Spanning two posts, this piece carries a plastic nest on which a robot arm sets game pieces. From its centre, the posts are 30 x 30 mm at x = ±75 mm, with M8 threads in their ends; nothing may stand above the top face there. The nest lies on top, with M3 clearance holes on 40 x 17 mm, and a web 10.4 mm thick and 50 mm long hangs from it. Two guide plates, 20 mm wide, flank the web and pass through as well; their outer faces are 20.4 mm apart. Two jaws, each 8 mm wide, also rise through the piece and travel along x between 28 and 41 mm from the centre. The arm can press down with 20 N in the middle. Two are needed a year, and the arm's wrist wants as little depth as possible.

Everything passes through the middle, so this is a frame round an opening. I mill it from 6061-T6 plate, 180 x 30 x 5 mm, no deeper than the posts, and anodise it black.

A slot of 94 x 10.7 mm takes the web with 0.15 mm each side and the jaws with 1.35 mm. It ends 6 mm beyond the open jaws. A 22 x 22 mm window in its middle passes the guide plates with 0.5 mm or more all round, least at its rounded corners.

The window leaves two strips of 4 x 5 mm. As a simple beam over the 120 mm between the posts, 20 N gives 600 N mm on 33 mm³, or 18 MPa, without counting the nest's help.

The 5 mm thickness also just holds a countersunk M8 head: 4.4 mm of head lies 0.2 mm under the face. Four M3 threads go right through for the nest, which gives them ten turns.

The model, in CadQuery:

```python
"""Top bar."""

import cadquery as cq

CLEARANCE = {2.5: 2.9, 3: 3.4, 4: 4.5, 5: 5.5, 6: 6.6, 8: 9}  # ISO 273, medium
FLAT_HEAD = {3: 6.72, 8: 16}  # ISO 10642, DIN 7991
COUNTERSINK = {3: FLAT_HEAD[3], 8: 17.2}  # the M8's is DIN 74 form B, medium
EDGE = 0.5  # chamfer on the edges of plates
BASE_L = 180
BAR_T, BAR_R = 5, 2
PROFILE = 30
UPRIGHT_X = (BASE_L - PROFILE) / 2
BAR_SLOT = (94, 10.7)
BAR_WINDOW, BAR_SLOT_R = (22, 22), 1.8  # for the guide plates
NEST_SCREW_PITCH = (40, 17)


def grid(pitch):
    """The four places of a centred rectangular hole pattern."""
    return [(i * pitch[0] / 2, j * pitch[1] / 2) for i in (1, -1) for j in (-1, 1)]


def rounded_block(length, width, radius):
    """A block as thick as the bar, with rounded upright edges."""
    return (
        cq.Workplane("XY")
        .rect(length, width)
        .extrude(BAR_T)
        .edges("|Z")
        .fillet(radius)
    )


bar = (
    rounded_block(BASE_L, PROFILE, BAR_R)
    .faces(">Z")
    .edges()
    .chamfer(EDGE)
    .cut(rounded_block(*BAR_SLOT, BAR_SLOT_R))
    .cut(rounded_block(*BAR_WINDOW, BAR_SLOT_R))
)
bar = (
    bar.faces(">Z")
    .workplane(origin=(0, 0, BAR_T))
    .pushPoints([(-UPRIGHT_X, 0), (UPRIGHT_X, 0)])
    .cskHole(CLEARANCE[8], COUNTERSINK[8], 90)
)
bar = (
    bar.faces(">Z")
    .workplane(origin=(0, 0, BAR_T))
    .pushPoints(grid(NEST_SCREW_PITCH))
    .hole(3)  # M3 for the nest
)

result = bar
```
